The topmost of eleven rings round a frying basket ties the upright mesh wires together 127.5 mm above the floor's underside. At that height the outer faces of the uprights form a rectangle 151.8 × 325.8 mm; the outermost ones stand 46.8 mm from the middle on the short sides and 130 mm on the long sides, and the ring must touch them all. When the basket is tipped out, 15 N of food may lie against one long side, shared by the eleven rings. It works in oil at up to 204 °C, and 4,000 are needed a year.

The ring lies outside the uprights, so that welding presses each crossing together and the food meets smooth upright wires.

It is stainless 304 wire, 2 mm thick. Its share of the tipped food is 15 / 11 = 1.4 N. Over the 304 mm straight part of a long side that gives at most 1.4 × 304 / 8 = 53 Nmm, or 68 MPa, even without help from the uprights.

The centre line is 153.9 × 327.9 mm, half a wire outside the uprights all round. The corners have a 12 mm radius. That is an easy bend for the wire, and it leaves straight lengths to 65 and 152 mm from the middle, past the outermost uprights, so each of them touches a straight part.

A wire bender forms the ring from about 943 mm of wire. The ends meet in the middle of a short side with a 0.2 mm gap and are butt-welded there, away from the corners.

The model, in CadQuery:

```python
"""Hoop A."""

from math import cos, radians, tan
import cadquery as cq

SEAM = 0.2
BASKET_A = 58
BASKET_B = 145
BASKET_H = 139
TAPER = radians(8)
MESH_D = 2
HOOP_PITCH = 11.5


def loop_path(a, b, r):
    """A rounded rectangle of wire, butt-welded in the middle of its rear side."""
    return (
        cq.Workplane("XY")
        .moveTo(SEAM / 2, b)
        .lineTo(a - r, b)
        .tangentArcPoint((r, -r))
        .lineTo(a, -b + r)
        .tangentArcPoint((-r, -r))
        .lineTo(-a + r, -b)
        .tangentArcPoint((-r, r))
        .lineTo(-a, b - r)
        .tangentArcPoint((r, r))
        .lineTo(-SEAM / 2, b)
        .wire()
    )


def flare(half, z, out):
    """Where a wire lies at height z, out from the basket's tapered wall."""
    return half + z * tan(TAPER) + out / cos(TAPER)


def make_hoop(k):
    z = BASKET_H - (k + 1) * HOOP_PITCH
    a = flare(BASKET_A, z, MESH_D / 2)
    b = flare(BASKET_B, z, MESH_D / 2)
    return (
        cq.Workplane("YZ", origin=(SEAM / 2, b, 0))
        .circle(MESH_D / 2)
        .sweep(loop_path(a, b, 12))
        .translate((0, 0, z))
    )


result = make_hoop(0)
```
